Below the clamp of a bedside lift hangs a plate that carries the lifting screw's bearings. This part joins the two and encloses the motor. Above is a spigot, 109.8 mm across and 14 long; below is the plate, of the same diameter and thickness. Their facing ends stand 69 mm apart. Both have M4 threads in their rims at 90, 210 and 270°, halfway along. A 26 mm motor stands between them with its axis 41 mm from the centre. The neighbouring covers are 114 mm across, and the outside should run flush with them. The screw's reaction pulls the plate down with 1,130 N at peak. The outside is wiped with disinfectant. We need 25 a year.

The motor's far side lies 41 + 13 = 54 mm from the centre and the outside is 57, so only 3 mm of radius is free. A bore of 109 leaves the motor 0.5 mm of air and the wall 2.5.

The part is 6061-T6 tube, 97 long, faced and bored on the lathe, then painted. Each end is opened to 110 for 14 mm. That makes a seat for spigot and plate and a shoulder that sets their distance. The seats keep 2 mm of wall.

Of the three screws at each end, the two that stand opposite each other take nearly all the central pull: 1,130 / 2 = 565 N each, or 565 / (4 × 2) = 71 MPa of bearing pressure on the wall. The six holes are 4.5 mm, drilled in a jig so that they meet the threads. The seats' mouths are chamfered to start the fit.

The model, in build123d:

```python
"""Lift tube."""

import math
from functools import cache
from build123d import *

COLUMN_D = 114
CLEAR = {2: 2.4, 3: 3.4, 4: 4.5, 5: 5.5, 6: 6.6, 8: 9, 10: 10.5}
C = 0.5


def polar(radius, angle):
    return radius * math.cos(math.radians(angle)), radius * math.sin(math.radians(angle))


def grid(us, vs):
    return [(u, v) for u in us for v in vs]


R = COLUMN_D / 2
CLAMP_Z = (106, 143)
SPIGOT_TOP = 120
PLATE_Z = (23, 37)
TUBE_WALL, TUBE_SCREWS, TUBE_SCREWS_Z = 2, (90, 210, 270), (sum(PLATE_Z) / 2, (CLAMP_Z[0] + SPIGOT_TOP) / 2)
TUBE_BORE, TUBE_SEAT = 109, R - TUBE_WALL
TUBE_PROFILE = ((TUBE_SEAT, PLATE_Z[0], C), (R, PLATE_Z[0]), (R, SPIGOT_TOP), (TUBE_SEAT, SPIGOT_TOP, C),
                (TUBE_SEAT, CLAMP_Z[0]), (TUBE_BORE / 2, CLAMP_Z[0]), (TUBE_BORE / 2, PLATE_Z[1]), (TUBE_SEAT, PLATE_Z[1]))
UP = (Align.CENTER, Align.CENTER, Align.MIN)
DOWN = (Align.CENTER, Align.CENTER, Align.MAX)


def radial(radius, angle):
    """A face that looks away from the z axis, drawn in the tangent and z."""
    return Plane((*polar(radius, angle), 0), x_dir=(*polar(1, angle + 90), 0), z_dir=(*polar(1, angle), 0))


def outline(corners, plane=Plane.XY, inset=0):
    """A closed sketch through corners (u, v) or (u, v, radius), set in by inset."""
    with BuildSketch(plane) as sketch:
        points = [c[:2] for c in corners]
        turning = sum(a[0] * b[1] - a[1] * b[0] for a, b in zip(points, points[1:] + points[:1]))
        Polygon(*(points if turning > 0 else points[::-1]), align=None)
        for u, v, radius in (c for c in corners if len(c) > 2 and c[2]):
            fillet(sketch.vertices().sort_by_distance((u, v, 0))[0], radius)
        if inset:
            offset(amount=-inset, kind=Kind.INTERSECTION)
    return sketch.sketch


def drill(plane, spots, d, depth):
    """Holes that go depth into the plane; a negative depth goes the other way."""
    with Locations(plane), Locations(*spots):
        Cylinder(d / 2, abs(depth), align=DOWN if depth > 0 else UP, mode=Mode.SUBTRACT)


def chamfered(profile):
    """The points of a turned profile, with its chamfers."""
    points = []
    for before, (r, z, *size), after in zip((profile[-1], *profile), profile, (*profile[1:], profile[0])):
        for other in (before, after) if size else ():
            share = size[0] / math.dist((r, z), other[:2])
            points.append((r + (other[0] - r) * share, z + (other[1] - z) * share))
        points += [] if size else [(r, z)]
    return points


def turned(profile):
    revolve(outline(chamfered(profile), Plane.XZ), Axis.Z)


@cache
def make_lift_tube():
    with BuildPart() as tube:
        turned(TUBE_PROFILE)
        for angle in TUBE_SCREWS:
            drill(radial(R, angle), grid((0,), TUBE_SCREWS_Z), CLEAR[4], 2 * TUBE_WALL)
    return tube.part


result = make_lift_tube()
```
